Both arms of a waiter robot start from one horizontal piece through the top of its mast. The mast is a steel box tube, 30 mm wide across the robot and 80 deep, wall 1.5. The piece becomes part of that steel frame.

Measured from the robot's middle plane, on each side:
- An aluminium arm tube, 40 mm outside, begins at 40 mm and runs outward.
- It has a 6 mm cross hole at 54 mm for an M5 bolt, fore and aft. The bolt sets the arm's angle, within a degree or so, before clamping.
- A bought one-piece clamp collar, 45 mm bore and 19 wide, squeezes the joint.

The arms must come out for repair. Each twists the piece with 45 N m from a full tray, and 83 with a guest's hand on it. Indoors; 200 a year.

It has to weld to the mast and be bored truly round, so it is seamless S235 tube, turned and then slit and drilled.

The collar's bore fixes the outside at 45 mm. From each end a seat of 40.2 mm is bored 55 deep, down to the 37 mm bore in the middle. The arm tube slides in with 0.1 all round and stops on that shoulder, 40 mm from the middle plane. The wall over the seat is 2.4 mm, thin enough for the collar to close; in the mast it is 4.

A slit 3 wide and 45 long opens each end on one side. It runs 4 mm past the bolt's place at 54, but a quarter turn away from the bolt's holes.

The bolt passes a 5.5 mm hole behind and screws into an M5 thread in front. That thread is only 2.4 mm long, so the bolt sets the angle and the collar takes the torque.

At 190 mm overall, the bar leaves the collars well clear of the mast.

CAD program (FreeCAD, mm):

```python
"""Crossbar. Welded through the mast. Each end is bored for an arm, with a lead-in and a shoulder, and slit for its collar.
The origin is on the bar's axis in the robot's middle plane: z points to the robot's left, y to its back and x down."""

import FreeCAD as App
import Part
from FreeCAD import Vector

SIDES = (1, -1)  # the robot's left, then its right
CLEAR = {3: 3.4, 4: 4.5, 5: 5.5, 6: 6.6, 8: 9}  # ISO 273 clearance holes
TUBE_D = 40
TUBE_START_X = 40
ARM_BOLT_X = 54
CROSSBAR_D, CROSSBAR_BORE, CROSSBAR_L, ARM_SEAT_D, SLIT = 45, 37, 190, TUBE_D + 0.2, (3, 45)
CHAMFER = 0.5

half, seat = CROSSBAR_L / 2, ARM_SEAT_D / 2
end = [
    (CROSSBAR_BORE / 2, TUBE_START_X),
    (seat, TUBE_START_X),
    (seat, half - CHAMFER),
    (seat + CHAMFER, half),
    (CROSSBAR_D / 2 - CHAMFER, half),
    (CROSSBAR_D / 2, half - CHAMFER),
]
outline = [(r, -z) for r, z in end[::-1]] + end
# The profile is on the -x side, which keeps the seam away from the slits
points = [Vector(-r, 0, z) for r, z in outline]
profile = Part.Face(Part.makePolygon(points + points[:1]))
bar = profile.revolve(Vector(0, 0, 0), Vector(0, 0, 1), 360)

cuts = []
for s in SIDES:
    # Slit with a round root, open at the bar's end
    w, root = SLIT[0] / 2, half - SLIT[1]
    a = Vector(0, -w, s * (half + 1))
    b = Vector(0, -w, s * (root + w))
    c = Vector(0, w, s * (root + w))
    d = Vector(0, w, s * (half + 1))
    slit = Part.Wire([
        Part.LineSegment(a, b).toShape(),
        Part.Arc(b, Vector(0, 0, s * root), c).toShape(),
        Part.LineSegment(c, d).toShape(),
        Part.LineSegment(d, a).toShape(),
    ])
    cuts.append(Part.Face(slit).extrude(Vector(CROSSBAR_D, 0, 0)))

    # Arm bolt: clearance hole at the back, smaller hole at the front
    bolt = Vector(0, 0, s * ARM_BOLT_X)
    cuts.append(Part.makeCylinder(CLEAR[5] / 2, CROSSBAR_D, bolt, Vector(0, 1, 0)))
    cuts.append(Part.makeCylinder(2.5, CROSSBAR_D, bolt, Vector(0, -1, 0)))

for tool in cuts:
    bar = bar.cut(tool)

result = bar.removeSplitter()
Part.show(result)
```
